Job: the forearm and hand of a classroom robot, one design for both sides, 4,000 pieces a year.

The elbow is a fixed pivot 7.7 mm across, on which the forearm turns by hand and stays put by friction. The pivot leaves 2 mm of its length for this piece. A flat upper arm rubs on one face and a 10.5 mm steel washer on the other, so both faces must be smooth round the pivot.

The hand's centre should be no more than 80 mm from the pivot. When the first part of the forearm slopes down, the hand should still point forward. Pupils screw models of up to 25 g to it, with M3 screws, on a building grid of 8 mm with 3.7 mm and 8 mm holes. Children will hold the robot by its arms, so leave no sharp edges.

The pivot asks for a 2 mm plate, and the hand can point forward if the plate's outline is bent rather than the plate. So the forearm is laser-cut flat from aluminium 6061-T6. It stays smooth for the friction joint, and the same plate serves both sides.

The first leg is 32 mm long and the second 48 mm, at 60 degrees to it. That puts the hand √(32² + 48² + 32 × 48) = 70 mm from the pivot. A 25 g model then loads the elbow with only 17 N mm. Both lengths are whole steps of the 8 mm grid.

The plate is 24 mm wide, room for three rows of holes. Each leg has 8 mm holes every 16 mm on its centre line, with 3.7 mm holes between and beside them. The pivot uses the 8 mm hole at the end of the short leg. The ends are round and the inner corner has a 2 mm radius. Tumbling breaks the edges.

The part in build123d (millimetres):

```python
"""Forearm."""

import math
from build123d import *

SHEET = 2
GRID = 8
SMALL_HOLE = 3.7
LARGE_HOLE = 8
STRIP = 24  # width of the plate
FOREARM_SHORT, FOREARM_LONG, FOREARM_KINK = 32, 48, 60
CUT = Mode.SUBTRACT
SIDES = (1, -1)


def polar(r, degrees, about=(0, 0)):
    return about[0] + r * math.cos(math.radians(degrees)), about[1] + r * math.sin(math.radians(degrees))


def corners(sketch, *points):
    return [v for v in sketch.vertices() if any(math.hypot(abs(v.X) - x, v.Y - y) < 0.01 for x, y in points)]


def grid_holes(points):
    """Small holes at these grid steps, and large ones where a point's third value is true."""
    with BuildSketch() as holes:
        with Locations(*[(i * GRID, j * GRID) for i, j, large in points if large]):
            Circle(LARGE_HOLE / 2)
        with Locations(*[(i * GRID, j * GRID) for i, j, large in points if not large]):
            Circle(SMALL_HOLE / 2)
    return holes.sketch


def forearm_holes(length):
    """The holes of one leg, from the bend at the origin to its round end."""
    last = length // GRID
    with BuildSketch() as holes:
        add(grid_holes([(i, j, i % 2 == j == 0) for i in range(1, last + 1) for j in (-1, 0, 1) if (i, abs(j)) != (last - 1, 1)]))
        with Locations(*[polar(GRID, angle, (length, 0)) for angle in (-45, 0, 45)]):
            Circle(SMALL_HOLE / 2)
        for s in SIDES:
            inner, outer = Vector(polar(GRID, s * 135, (length, 0))), Vector(length - GRID, s * GRID)
            SlotCenterPoint((inner + outer) / 2, outer, SMALL_HOLE)
    return holes.sketch


def forearm_outline():
    legs = ((FOREARM_SHORT, 180), (FOREARM_LONG, -FOREARM_KINK))
    crook = polar(STRIP / 2 / math.cos(math.radians(FOREARM_KINK / 2)), -90 - FOREARM_KINK / 2, (FOREARM_SHORT, 0))
    with BuildSketch() as arm:
        for length, angle in legs:
            with Locations(polar(length / 2, angle, (FOREARM_SHORT, 0))):
                SlotCenterToCenter(length, STRIP, rotation=angle)
        fillet(corners(arm, crook), 2)
        with Locations((FOREARM_SHORT, 0)):
            Circle(LARGE_HOLE / 2, mode=CUT)
            for length, angle in legs:
                add(forearm_holes(length), rotation=angle, mode=CUT)
    return arm.sketch


with BuildPart() as arm:
    extrude(forearm_outline(), amount=SHEET, dir=(0, 0, 1))

result = arm.part
```
